- Joins a castor to the base frame of a vending machine. Four a machine, 800 a year.
- Datum: the castor's swivel axis.
- Castor: top plate 62 x 62 mm, four M6 screws on a 48 mm square, entering from below. The wheel trails 18 mm and may point any way.
- Frame: 40 x 40 mm steel tube above the pad. At the front the tube lies 42.5 to 82.5 mm from the datum, toward the machine's middle. At the rear it lies 2.5 to 42.5 mm from the datum, away from the middle. One design serves both places. At the rear two of the castor's screws come up under the tube, which has 10 mm holes in its underside for their tips.
- Load: up to 200 kg on one castor, when the floor is uneven.
- Room: 104 mm along the tube; across it, 42 mm outward and 90 mm inward of the datum.
- Indoors, on floors that are mopped.

The front castor stands outside its tube, so there the pad is a short cantilever, and that case sets the thickness. With the wheel trailing outward the lever to the tube's edge is 42.5 + 18 = 60.5 mm. 1,960 N x 60.5 / (100 x 6² / 6) = 198 MPa, against 235 MPa yield.

The plate is 100 x 122 x 6 mm, reaching 82 mm to one side of the castor and 40 mm to the other. The long side laps the front tube by 39.5 mm. Turned round, the short side laps the rear tube by 37.5 mm. So one part fits all four corners.

S235 welds well and is laser cut. The four M6 threads are tapped straight into the plate: 6 mm gives a full diameter of thread and no nuts to hold under the frame. Corners are rounded to 5 mm. The pad is powder coated after welding, with its threads masked.

The part in FreeCAD (millimetres):

```python
"""Castor pad."""

import FreeCAD as App
import Part
from FreeCAD import Vector

CASTOR_BOLTS = 48
PAD = (-50, 50, -40, 82)
PAD_T = 6


def grid(us, vs):
    return [(u, v) for u in us for v in vs]


def corners(w, h, at=(0, 0)):
    return grid((at[0] - w / 2, at[0] + w / 2), (at[1] - h / 2, at[1] + h / 2))


def span(edges, height, radius=0):
    """A plate by its edges (u0, u1, v0, v1), with its upright edges rounded."""
    u0, u1, v0, v1 = edges
    plate = Part.makeBox(u1 - u0, v1 - v0, height, Vector(u0, v0, 0))
    if radius:
        upright = [e for e in plate.Edges if e.BoundBox.ZLength > height / 2]
        plate = plate.makeFillet(radius, upright)
    return plate


def rounds(points, d, height):
    return [Part.makeCylinder(d / 2, height + 2, Vector(u, v, -1)) for u, v in points]


pad = span(PAD, PAD_T, 5)
pad = pad.cut(rounds(corners(CASTOR_BOLTS, CASTOR_BOLTS), 6, PAD_T))

result = pad
Part.show(result)
```
